Anglers set a reel's drag range with this knob. It screws onto the cam follower and pushes the thrust bearing. Datum: the follower's outer end at the middle setting; plus is outward.

- Follower: thread M19 × 0.75 from 0 to -4.45, a groove 17.8 mm across to -7.45, then 19.95 mm plain.
- Thrust bearing: 16 mm across, its face at +0.25, pushing out with up to 1,100 N.
- Setting range: 0.25 mm in and 0.7 mm out, with a positive stop at each end. It must not drift or let spray in.
- Lever: a recess 27.4 mm across, from -7.75 to a floor at -12.05.
- Follower's own travel: 0.74 mm in, 1.6 mm out.
- Crank: its arm sweeps past at +5.75; its hub comes within 17.5 mm of the axis.

Wet fingers turn it. 1,500 a year.

Fingers need girth, and the crank hub allows a radius under 17.5 mm, so the grip is 28.5 mm across and knurled. A 27 mm neck enters the lever's recess. The top lies at +2.25, still 1.2 mm under the crank arm when follower and knob are both right out.

It is a hollow cap, turned from 6061-T6 and anodised. The 2 mm floor pushes the bearing and, after 0.25 mm inward, meets the follower's end: that is the inner stop. For the outer one, a dog-point screw in a radial M3 hole runs in the follower's groove and meets its edge after 0.7 mm.

The thread has 3.3 mm of length, 4.4 turns. Under 1,100 N its shear is about 6 MPa, or 11 if half the section carries. A relief behind it lets the tap or tool run out.

Near the mouth, a groove 21.6 mm across squeezes a 1 mm O-ring by about a sixth. It seals the knob and brakes it. The dog-point screw's hole lies behind the ring, so that screw goes in with thread locker, which seals its thread and keeps it from backing out.

The model, in FreeCAD:

```python
"""Preset knob. Z = 0 is its mouth, at -10.75 on the brief's datum; +Z is outward."""

import FreeCAD as App
import Part
from FreeCAD import Vector

RELIEF = 1.3
RELIEF_OVER = 0.4
FOLLOWER_D = 20
PRESET_THREAD = 19
KNOB_D = 28.5
KNOB_NECK_D = 27
KNOB_NECK = 6
KNOB_L = 13
KNOB_DEPTH = 11
KNOB_CHAMFER = 1.8
RING_AT = 1.3
RING_GROOVE = (21.6, 1.3)
KNOB_MOUTH = 6.4
KNOB_SCREW_AT = 4.6


def boss(d, z0, z1):
    """A cylinder along Z."""
    return Part.makeCylinder(d / 2, z1 - z0, Vector(0, 0, z0))


grip = boss(KNOB_D, KNOB_NECK, KNOB_L)  # knurled
grip = grip.makeChamfer(KNOB_CHAMFER, [e for e in grip.Edges if e.BoundBox.ZMin > KNOB_L - 0.01])
grip = grip.makeChamfer(0.5, [e for e in grip.Edges if e.BoundBox.ZMax < KNOB_NECK + 0.01])
screw = Part.makeCylinder(3 / 2, KNOB_D, Vector(0, 0, KNOB_SCREW_AT), Vector(-1, 0, 0))

result = (
    boss(KNOB_NECK_D, 0, KNOB_NECK)
    .fuse(grip)
    .cut(boss(PRESET_THREAD, 0, KNOB_DEPTH))
    .cut(boss(FOLLOWER_D + 0.2, 0, KNOB_MOUTH))
    .cut(boss(PRESET_THREAD + RELIEF_OVER, KNOB_DEPTH - RELIEF, KNOB_DEPTH))
    .cut(boss(RING_GROOVE[0], RING_AT - RING_GROOVE[1] / 2, RING_AT + RING_GROOVE[1] / 2))
    .cut(screw)
    .removeSplitter()
)
Part.show(result)
```
